When the robot is lifted, its sprung wheel carriers drop until something soft stops them, and this part is that stop. It sits round a vertical 12 mm post on a flat steel floor. The carrier's underside is 14 mm above that floor at mid-travel and may come down 10 mm; a 21 mm bush, bonded into the carrier, ends flush with it. Springs and the wheel's weight bring about 80 N to each stop. Water and diluted disinfectant run over it. Each robot has four posts, so 800 a year.

Of the 14 mm under the carrier, 10 mm is travel, so 4 mm is left for the stop. That is a stock sheet thickness, and a flat ring cut from natural rubber sheet needs no mould.

The outside is 25 mm. It reaches 2 mm past the bush all round, so part of the blow lands on the carrier itself and not only on the bonded bush. The 15 mm bore leaves 1.5 mm round the post, and the rubber can bulge inward without gripping it. The ring's face is 314 mm², so 80 N presses it with about 0.25 MPa. It needs no fixing, because the post keeps it in place.

The part in CadQuery (millimetres):

```python
"""Rebound ring."""

import cadquery as cq

BRACKET_T = 2
GUARD_Z = 35
GUARD_FLOOR = GUARD_Z + BRACKET_T
WHEEL_D = 160
AXLE_Z, TRAVEL = WHEEL_D / 2, 10
CARRIER_LOW = -29
STOP_D, STOP_BORE = 25, 15
REBOUND_L = AXLE_Z + CARRIER_LOW - TRAVEL - GUARD_FLOOR
d = STOP_D
bore = STOP_BORE
length = REBOUND_L

result = cq.Workplane("XY").circle(d / 2).circle(bore / 2).extrude(length)
```
